A wind generator stands on two of these, one bolted to each end cover.
- The cover's face is flat and upright, with the shaft's axis 102 mm above the frame plate. Four M6 bolts lie on a 158 mm circle about that axis, at 22.5° and 67.5° below the horizontal on each side.
- Inside radius 71 the cover bulges outward and must be cleared.
- The frame has two M10 bolts for each foot, 132 mm apart, 26.5 mm out from the cover's face. Allow for some error across.
- Worst load on one foot: 480 N down, 450 N along the shaft and 72 N m about it.
- Outdoors, −20 to 35 °C.
- Width up to 200 mm.
- 3,000 a year.

An upright face and a flat sole make an angle, so one bend in 4 mm steel sheet does it, laser-cut first and painted after. DC01 is rolled only up to 3 mm, so at 4 mm its hot-rolled counterpart DD11 is used. No press tool is needed.

The upright is 176 mm wide and 82 mm high. A saddle of radius 71.5 clears the cover's bulge and still leaves 4.2 mm of steel beside each 6.6 mm bolt hole. The sole reaches out 38.5 mm and has two 11 × 22 mm slots, long across the shaft, which take up the frame's error.

At each M10 bolt the worst load is 480/2 + 72/0.132 = 785 N. It acts 24.5 mm from the middle of the upright's thickness, on half the width: 19.2 N m over 235 mm³ is 82 MPa. The push along the shaft adds about 25 MPa. Together they stay below the 170 MPa that this steel bears at least. The outline is symmetrical, so the same foot fits either end.

CAD program (CadQuery, mm):

```python
"""Foot. The upright's back lies on x = 0, the sole on z = 0."""

import cadquery as cq

AXIS_HEIGHT = 102
BOLTS = 8
BOLT_PITCH = 360 / BOLTS
BOLT_ANGLES = [BOLT_PITCH * (k + 0.5) for k in range(BOLTS)]
LOWER_BOLTS = BOLT_ANGLES[BOLTS // 2 :]
BOLT_CIRCLE_R = 79
BOLT_HOLE_D = 6.6  # in covers and feet, ISO 273 medium
FOOT_T = 4
FOOT_W = 176
FOOT_REACH = 38.5
FOOT_H = 82
FOOT_EAR_R = 12
FOOT_BEND_R = 2.5
FOOT_SADDLE_R, FOOT_HORN_R = 71.5, 3  # clears the cover's raised middle
FOOT_SLOT_W, FOOT_SLOT_L = 11, 22  # for M10 bolts, ISO 273 medium
FOOT_SLOT_OUT, FOOT_SLOT_SPAN = 26.5, 132

foot = (
    cq.Workplane("XZ")
    .polyline([(0, 0), (FOOT_REACH, 0), (FOOT_REACH, FOOT_T), (FOOT_T, FOOT_T), (FOOT_T, FOOT_H), (0, FOOT_H)])
    .close()
    .extrude(FOOT_W / 2, both=True)
)
foot = foot.edges("|Y and <X and <Z").fillet(FOOT_BEND_R + FOOT_T)
foot = foot.edges(cq.selectors.NearestToPointSelector((FOOT_T, 0, FOOT_T))).fillet(FOOT_BEND_R)
foot = foot.edges("|X").edges(">Z").fillet(FOOT_EAR_R)

axis_plane = cq.Workplane("YZ", origin=(0, 0, AXIS_HEIGHT))
saddle = axis_plane.circle(FOOT_SADDLE_R).extrude(FOOT_T)
bolt_holes = (
    axis_plane.polarArray(BOLT_CIRCLE_R, LOWER_BOLTS[0], BOLT_PITCH, len(LOWER_BOLTS), fill=False)
    .circle(BOLT_HOLE_D / 2)
    .extrude(FOOT_T)
)
foot = foot.cut(saddle).cut(bolt_holes)

# the horns, between the saddle and the rounded ears
foot = (
    foot.edges("|X")
    .edges(">Z")
    .filter(lambda e: abs(e.Center().y) < FOOT_SADDLE_R)
    .fillet(FOOT_HORN_R)
)

slots = (
    cq.Workplane("XY")
    .pushPoints([(FOOT_SLOT_OUT, -FOOT_SLOT_SPAN / 2), (FOOT_SLOT_OUT, FOOT_SLOT_SPAN / 2)])
    .slot2D(FOOT_SLOT_L, FOOT_SLOT_W, 90)
    .extrude(FOOT_T)
)

result = foot.cut(slots)
```
